- A tapping arm's head hangs between two upright plates, 62 apart inside. This is the one on the side away from the operator's handle.
- Datum: lower front pivot, x forward, z up.
- Pins, all with 12 mm ends: (0, 0) and (0, 83) to the arm's bars, (76, 24) to the tilting spindle block.
- The pin at (0, 0) has a 16 mm shoulder. There the plate must be free to move inward and press a 44 mm friction washer with 500 N.
- Tilt lock: a 10 mm stud, 40 from the tilt pin, moves from straight ahead (tap upright) to straight below. The upright position must be adjustable by up to 2° past square.
- A screen case lies on top, sloping down 34° to the front. Its cross bar takes an M4 screw at (35.2, 97.3).
- Load: 200 N by hand plus 10.7 kg, 206 ahead of the bar pivots, shared by both plates. At the ends of the lift a stop between the bars also pushes their two pivots apart with 2 kN.
- 300 a year.

The load makes (200 + 105) × 0.206 = 63 N m. Over pivots 83 mm apart that is 760 N, or 380 N for this plate. The stop between the bars adds 1 kN. A 10 mm plate carries both at under 20 MPa in the pin holes.

The outline is cut by laser from 6061. The three pin holes are drilled and reamed in one clamping, because their places decide whether the tap stands square. The arc slot is milled.

The slot is 10.5 mm wide. The stud meets its lower end at exactly 90° of tilt, while the upper end lies 2° past upright. An M5 thread runs down from the sloping edge into that end, and a set screw there becomes the adjustable upright stop.

Round the lower pivot the inner face is relieved 0.5 mm deep over 17 mm. The plate then rests on the friction washer and not on the pin's shoulder. The top edge follows the screen's 34°.

CAD program (OpenSCAD, mm):

```openscad
// Near head plate. x is forward and y is up (the brief's z); z = 0 is the inner face.

$fn = 96;
eps = 0.01;

TILT_LIMIT = 90;
TILT_SPARE = 2;  // the slots run on past upright, so that the upright screw can square the tap against the arm's sag
LEAD_IN = 0.5;
PLATE_T = 10;  // the plate's thickness
PIVOT_PITCH = 83;
SHOULDER_RELIEF_D = 17;  // keeps the plate off the lower pivot pin's shoulder
SHOULDER_RELIEF = 0.5;
PIN_D = 12;
HEAD_BACK = -25;
HEAD_FRONT = 138;
HEAD_BOTTOM = -43;
HEAD_NOSE_R = 46;
// the sloping edge: its lower end, its angle, its upper end
HEAD_BROW = 34;
HEAD_SLOPE = 34;
HEAD_PEAK_X = 3;
HEAD_SHOULDER = 87;
HEAD_SHOULDER_R = 40;
TILT_AT = [76, 24];
TILT_SCREW = 10;
SLOT_W = 10.5;
SLOT_NEAR_R = 40;
UPRIGHT_SCREW = 5;
SCREEN_X = 38;
SCREEN_BAR = 10;
SCREEN_CLEARANCE = 4.5;  // for an M4 screw
ARC_STEP = 2;  // degrees

function polar(radius, degrees) = radius * [cos(degrees), sin(degrees)];

// Points along an arc, both ends included.
function arc(centre, radius, from, to) =
    let (steps = ceil(abs(to - from) / ARC_STEP))
    [for (i = [0 : steps]) centre + polar(radius, from + (to - from) * i / steps)];

// The arc that bulges to the left of the way from a to b, as seen from its centre: anticlockwise.
function radius_arc(a, b, radius) =
    let (
        chord = b - a,
        middle = atan2(-chord[0], chord[1]),
        half = asin(norm(chord) / 2 / radius),
        centre = (a + b) / 2 - polar(radius * cos(half), middle)
    )
    arc(centre, radius, middle - half, middle + half);

// Height of the head plates' sloping edge.
function head_edge(x) = HEAD_BROW + (HEAD_FRONT - x) * tan(HEAD_SLOPE);

SCREEN_BAR_AT = [
    SCREEN_X - SCREEN_BAR / 2 * sin(HEAD_SLOPE),
    head_edge(SCREEN_X) - SCREEN_BAR / 2 * cos(HEAD_SLOPE)
];
HEAD_PINS = [[0, 0], [0, PIVOT_PITCH], TILT_AT];
UPRIGHT_X = TILT_AT[0] + SLOT_NEAR_R;

// A fitting bore through the plate, with a lead-in at each face.
module seat(d, depth, lead_in = LEAD_IN) {
    rotate_extrude()
        polygon([
            [0, -eps],
            [d / 2 + lead_in + eps, -eps],
            [d / 2, lead_in],
            [d / 2, depth - lead_in],
            [d / 2 + lead_in + eps, depth + eps],
            [0, depth + eps]
        ]);
}

module slot_arc(centre, radius, from, to, width) {
    polygon(concat(
        arc(centre, radius + width / 2, from, to),
        arc(centre + polar(radius, to), width / 2, to, to + 180),
        arc(centre, radius - width / 2, to, from),
        arc(centre + polar(radius, from), width / 2, from + 180, from + 360)
    ));
}

module head_outline() {
    polygon(concat(
        [[HEAD_BACK, HEAD_BOTTOM]],
        arc([HEAD_FRONT - HEAD_NOSE_R, HEAD_BOTTOM + HEAD_NOSE_R], HEAD_NOSE_R, -90, 0),
        [[HEAD_FRONT, HEAD_BROW]],
        radius_arc([HEAD_PEAK_X, head_edge(HEAD_PEAK_X)], [HEAD_BACK, HEAD_SHOULDER], HEAD_SHOULDER_R)
    ));
}

module head_plate(slot_r) {
    short = (SLOT_W - TILT_SCREW) / 2 / slot_r * 180 / PI;  // the stud meets the slot's ends just past upright and at level
    difference() {
        linear_extrude(PLATE_T)
            difference() {
                head_outline();
                slot_arc(TILT_AT, slot_r, short - TILT_LIMIT, TILT_SPARE - short, SLOT_W);
                translate(SCREEN_BAR_AT)
                    circle(d = SCREEN_CLEARANCE);
            }
        for (at = HEAD_PINS)
            translate(at)
                seat(PIN_D, PLATE_T);
    }
}

difference() {
    head_plate(SLOT_NEAR_R);
    translate([0, 0, -eps])
        cylinder(d = SHOULDER_RELIEF_D, h = SHOULDER_RELIEF + eps);
    translate([UPRIGHT_X, TILT_AT[1], PLATE_T / 2])
        rotate([-90, 0, 0])
            cylinder(d = UPRIGHT_SCREW, h = HEAD_BROW);  // tapped
}
```
